A microscope's iris has six leaves that must close together when the user moves one lever. Design the ring that drives them, lever included. Measure from the optical axis and the ledge that the ring turns on; angles are anticlockwise from above.

- Case: the ledge starts at 41.4 mm diameter, inside a 43.1 mm bore. The outer wall is 47 mm across, with a gap from 6° to 42° for the lever, whose ends stop a 28° turn.
- Leaves: they lie under the ring, each with a 1.5 mm pin pointing up, 60° apart. While the ring turns 28° anticlockwise, each pin must go from radius 18.0 mm at 26° to 14.0 mm at 24.8°.
- Above: a wave washer, 38.6 x 42.6 mm, presses with 3 N.
- A clear opening of 20 mm for the light.
- A clamp screw's knurled head lies above the lever, at 0°.
- No shiny surfaces near the light.
- 20,000 a year; 5 to 40 °C.

Seen from the turning ring, each pin travels 4 mm inward and 29° round. Six straight slots, 1.65 mm wide, turn the lever's swing into that path with 0.15 mm of play on the pins.

The ring is flat, so it is pierced and blanked from 0.8 mm spring steel, with the lever in the same blank. Hard strip keeps a thin lever from staying bent when it is pushed against its stop. It is blackened against stray light.

The outside is 42.8 mm, which turns freely in the 43.1 mm bore and rests on the ledge. The 21 mm hole stays outside the 20 mm light. The slots end about 18.9 mm from the axis, just inside the washer, so the washer runs on unbroken metal. At least 2.4 mm of steel is left on either side of them.

The lever is 3 mm wide. Outside the case it turns down 40°, away from the clamp screw. Its inside bend radius is 3.2 mm, four thicknesses, because hard strip would crack in a sharper one.

CAD program (CadQuery, mm):

```python
"""Iris ring, from the ledge (z = 0) up. Its lever is drawn along x; in the case it stands at 10° with the iris open, so the slots are turned back by 10° here."""

from math import atan2, cos, degrees, radians, sin, tan
import cadquery as cq


def tand(angle):
    return tan(radians(angle))


def polar(r, angle):
    return (r * cos(radians(angle)), r * sin(radians(angle)))


LEAVES = 6
LEAF_PIVOT, LEAF_PIN, LEAF_SWING, IRIS_TURN, LEVER_ANGLE = 18.5, polar(18, 26), 28, 28, 10  # closes from 20 to 2.3 mm


def turn(angle):
    return cq.Location((0, 0, 0), (0, 0, 1), angle)


def bent(start, knee, length, angle, t, width):
    """From the side: a strip whose underside runs from start to knee, and on at an angle; hard strip takes an inside radius of 4 t."""
    inner = (4 * t, 5 * t) if angle > 0 else (5 * t, 4 * t)
    dx, dz = polar(length, angle)
    tx, tz = polar(t, angle + 90)
    top_knee = knee - t * tand(angle / 2)
    return (
        cq.Workplane("XZ")
        .polyline([(start, 0), (knee, 0), (knee + dx, dz), (knee + dx + tx, dz + tz), (top_knee, t), (start, t)])
        .close()
        .extrude(width / 2, both=True)
        .edges(cq.selectors.NearestToPointSelector((knee, 0, 0)))
        .fillet(inner[1])
        .edges(cq.selectors.NearestToPointSelector((top_knee, 0, t)))
        .fillet(inner[0])
    )


RING_T = 0.8
IRIS_SLOT = (
    cq.Vector(*LEAF_PIN),
    cq.Vector(*(
        turn(-IRIS_TURN)
        * cq.Location((LEAF_PIVOT, 0, 0))
        * turn(LEAF_SWING)
        * cq.Location((LEAF_PIN[0] - LEAF_PIVOT, LEAF_PIN[1], 0))
    ).toTuple()[0]),
)
LEVER_KNEE, LEVER_DROOP, LEVER_LONG = 26.5, 40, 7

a, b = [IRIS_SLOT[0] + (IRIS_SLOT[1] - IRIS_SLOT[0]) * f for f in (-0.02, 1.04)]
middle, along = (a + b) * 0.5, b - a
slot = (
    cq.Workplane("XY")
    .center(middle.x, middle.y)
    .slot2D(along.Length + 1.65, 1.65, degrees(atan2(along.y, along.x)))
    .extrude(RING_T)
)

ring = cq.Workplane("XY").circle(21.4).circle(10.5).extrude(RING_T)
for k in range(LEAVES):
    ring = ring.cut(slot.rotate((0, 0, 0), (0, 0, 1), 360 * k / LEAVES - LEVER_ANGLE))
ring = ring.union(bent(21, LEVER_KNEE, LEVER_LONG, -LEVER_DROOP, RING_T, 3))

result = ring
```
